In a quadcopter's camera mount this part joins the roll motor to the pitch motor; from the point where the axes cross (x right as seen from the front, y aft, z up, in mm), the roll bell is 35 across, faces forward at y = 67 and has four M2.5 threads on a 11 radius, and a fixed 41 ring round it, starting at y = 74, has a notch 4 deep from 42° left to 42° right of straight down, which must end the roll at 32° each way. The pitch motor's cup, 31 across with an 8 x 1.2 pilot and four M2 screws on a 7 radius, sits on a face at x = -68, and a 13 square angle sensor must face a magnet that ends at x = -35.5. The 175 g cameras, centred at x = 15 and at up to 3 g, swing within 50 of the pitch axis right of x = -25, the leads need shelter, and 40 are built a year. The cameras stand on a 28 wide L that hangs from the pitch motor's bell: its leg lies at x = -53 to -43.5, its beam reaches 44 below the axis, the outer corner between them is rounded at 20, and it swings from 22° forward to 92° aft.

The cameras' centre lies 82 mm to the side of this arm's middle, so their 5.2 N twists it with 0.43 N m, and stiffness in twist decides the section. The bend is a closed box, 13 x 26 mm with 2.2 mm walls. Its twist constant is about 8,400 mm⁴, where the same walls slit open would have about 250. The leads run inside.

The bend's inner radius of 43 mm passes outside the swinging cameras. It ends in a hood, an inverted U. The 6 mm outer wall takes the cup, and the 5.5 mm inner wall holds the sensor in a pocket, 2 mm clear of the magnet.

At the roll motor a 41 mm hub leaves 3 mm under the screw heads. A lug 20° wide reaches 3.5 mm into the notch: (84 - 20) / 2 = 32° each way.

Powder-printed PA12 can form this closed box in one piece. Three openings pass the plugs and let the powder out. It is built with the bend flat, along the layers.

The part in build123d (millimetres):

```python
"""Gimbal arm. Runs from the roll motor's bell round the cameras to the hood over the pitch motor."""

from build123d import *

HOLE = {2: 2.4, 2.5: 2.9, 3: 3.4, 4: 4.5}  # clearance holes by thread
PLAY = 0.3  # on a diameter, in printed seats and glue gaps
LEAD_IN = 0.4
UP = (Align.CENTER, Align.CENTER, Align.MIN)
TAIL = (0, 1, 0)
LEFT = (-1, 0, 0)
BEARING_684 = (4, 9, 4)
OVERRUN = 2
ROLL_LUG = (-90, 10, 3.5)
ROLL_Y = 84
ROLL_CUP_L = 10
ROLL_MOTOR = dict(d=35, length=17, screw=2.5, base_r=12.5, bell_r=11, bearing=(6, 13, 5))  # bearings 686, 440 N static
PITCH_MOTOR = dict(d=24, length=16, screw=2, base_r=7, bell_r=9, bearing=BEARING_684)  # 225 N static
ENCODER_W = 13
ENCODER_WINDOW = 8
PITCH_POCKET = 4
ARM_X, ARM_Y, ARM_BEND, ARM_T, ARM_H, ARM_HUB_D = -74, 68, 56, 6, 26, 41
BEND_Z, BEND_T, BEND_WALL, BEND_HOLLOW, HUB_RECESS_D = 2, 13, 2.2, (10, 84), 29  # the bend is a closed box, with the leads inside
LEAD_IN_ANGLE, LEAD_OUT_ANGLE, ARM_WAY_D = 24, 72, 7
HOOD_W, HOOD_TOP, HOOD_T, HOOD_R = 46, 27, 5.5, 11
CUP_D = 31
CUP_FLOOR = 4
CUP_PILOT = (8, 1.2)
CUP_X = ARM_X + ARM_T
PITCH_X = CUP_X + CUP_FLOOR
EDGE_R = 1.2


def turned(point, angle):
    """A point turned about the z axis."""
    return Vector(*point).rotate(Axis.Z, angle)


def across_x(x):
    """Sketch plane at x: y to the right, z up; it faces +x."""
    return Plane.YZ.offset(x)


def across_y(y):
    """Sketch plane at y: x to the right, z up; it faces the nose."""
    return Plane.XZ.offset(-y)


def seat(plane, d, depth):
    """Sinks a round seat with a lead-in into the face whose outward normal the plane has."""
    with Locations(plane):
        Cylinder(d / 2, depth, align=(Align.CENTER, Align.CENTER, Align.MAX), mode=Mode.SUBTRACT)
        Cone(d / 2, d / 2 + LEAD_IN, LEAD_IN, align=(Align.CENTER, Align.CENTER, Align.MAX), mode=Mode.SUBTRACT)


def sector(inner_d, outer_d, start, end):
    """Part of a ring, anticlockwise between two angles."""
    with BuildSketch() as part:
        Circle(outer_d / 2)
        Circle(inner_d / 2, mode=Mode.SUBTRACT)
        Polygon((0, 0), *[tuple(turned((outer_d, 0), angle))[:2] for angle in (start, (start + end) / 2, end)], align=None, mode=Mode.INTERSECT)
    return part.sketch


def lug_sweep(lug, travel=None):
    """The angles that a stop lug takes up, or that it sweeps in a joint's travel."""
    middle, half, _ = lug
    return (middle - half + travel[0] - OVERRUN, middle + half + travel[1] + OVERRUN) if travel else (middle - half, middle + half)


HOOD_X = ARM_X + HOOD_W
ROLL_BELL_Y = ROLL_Y - ROLL_MOTOR["length"]
ROLL_BORE = ROLL_MOTOR["d"] + 1.2
ROLL_BELL_GRIP = 3
PITCH_BASE_GRIP = 7


def in_bend(angle, depth, z=0):
    """A point of the arm's bend: so many degrees round from the hood, and so deep under its outer face."""
    return Vector(ARM_X + ARM_BEND, ARM_Y - ARM_BEND, BEND_Z + z) + turned((depth - ARM_BEND, 0), -angle)


def arm_band(wall, start, end):
    """Plan of the arm's bend, or of the room inside its walls, between two angles from the hood."""
    return Pos(in_bend(0, ARM_BEND)) * sector(2 * (ARM_BEND - BEND_T + wall), 2 * (ARM_BEND - wall), 180 - end, 180 - start)


hub_front = ARM_Y - BEND_T
with BuildPart() as arm:
    with BuildSketch(Plane.XZ) as hood:
        with Locations((ARM_X, BEND_Z - ARM_H / 2)):
            Rectangle(HOOD_W, HOOD_TOP + ARM_H / 2 - BEND_Z, align=Align.MIN)
        fillet(hood.vertices().group_by(Axis.Y)[-1], HOOD_R)
        with BuildSketch(Plane.XY, mode=Mode.SUBTRACT) as room:
            with Locations((CUP_X, -ARM_H / 2)):
                Rectangle(HOOD_W - ARM_T - HOOD_T, HOOD_TOP - HOOD_T + ARM_H / 2, align=Align.MIN)
            fillet(room.vertices().group_by(Axis.Y)[-1], HOOD_R - ARM_T - 1)
    extrude(amount=ARM_H / 2, both=True)
    fillet(arm.faces().sort_by(Axis.Y)[0].edges(), EDGE_R)
    with BuildPart():
        extrude(arm_band(0, 0, 90), ARM_H / 2, both=True)
        with BuildSketch(across_x(CUP_X)):  # clear of the motor's cup
            Circle(CUP_D / 2 + 0.8)
        extrude(amount=ARM_H, mode=Mode.SUBTRACT)
    with Locations((0, ARM_Y, BEND_Z)):
        Box(-ARM_X - ARM_BEND, BEND_T, ARM_H, align=(Align.MAX, Align.MAX, Align.CENTER))
    with BuildSketch(across_y(ARM_Y)):
        Circle(ARM_HUB_D / 2)
    extrude(amount=BEND_T)
    seat(Plane((0, ARM_Y, 0), z_dir=(0, 1, 0)), ROLL_MOTOR["d"] + PLAY, ARM_Y - ROLL_BELL_Y)
    extrude(across_y(ARM_Y) * sector(ROLL_BORE + 2 * LEAD_IN, ARM_HUB_D, *lug_sweep(ROLL_LUG)), ROLL_Y - ROLL_CUP_L + ROLL_LUG[2] - ARM_Y, dir=TAIL)  # the roll's stop lug
    seat(across_y(hub_front), HUB_RECESS_D, ROLL_BELL_Y - ROLL_BELL_GRIP - hub_front)
    with Locations(across_y(hub_front)):
        with PolarLocations(ROLL_MOTOR["bell_r"], 4, 45):
            Hole(HOLE[2.5] / 2, BEND_T)
        Hole(4, BEND_T)
    extrude(arm_band(BEND_WALL, *BEND_HOLLOW), ARM_H / 2 - BEND_WALL, both=True, mode=Mode.SUBTRACT)
    with BuildSketch(across_y(CUP_D / 2)), Locations((PITCH_X - 1, 0)):  # three ways for the plugs, which also let the powder out
        RectangleRounded(5, ARM_WAY_D, 1)
    extrude(amount=-ARM_WAY_D - 1, mode=Mode.SUBTRACT)
    with Locations(in_bend(LEAD_IN_ANGLE, BEND_T / 2)):
        Cylinder(ARM_WAY_D / 2, ARM_H, align=UP, mode=Mode.SUBTRACT)
    with Locations(Plane(in_bend(LEAD_OUT_ANGLE, BEND_T / 2), z_dir=turned(LEFT, -LEAD_OUT_ANGLE))):
        Cylinder(ARM_WAY_D / 2 + 1, BEND_T, align=UP, mode=Mode.SUBTRACT)
    with Locations(Plane((ARM_X, 0, 0), x_dir=(0, 1, 0), z_dir=(-1, 0, 0))), PolarLocations(PITCH_MOTOR["base_r"], 4, 45):
        CounterBoreHole(HOLE[2] / 2, 2.1, ARM_T + CUP_FLOOR - PITCH_BASE_GRIP, ARM_T)
    seat(across_x(CUP_X), CUP_PILOT[0] + PLAY, CUP_PILOT[1] + 0.3)
    with BuildSketch(across_x(HOOD_X)):  # the encoder's pocket, open to the rear for its lead
        Rectangle(ENCODER_W + PLAY, ENCODER_W + PLAY)
        Rectangle(ARM_H, 5, align=(Align.MIN, Align.CENTER))
    extrude(amount=-PITCH_POCKET, mode=Mode.SUBTRACT)
    with Locations(across_x(HOOD_X)):
        Hole(ENCODER_WINDOW / 2, HOOD_T + 1)

result = arm.part
```
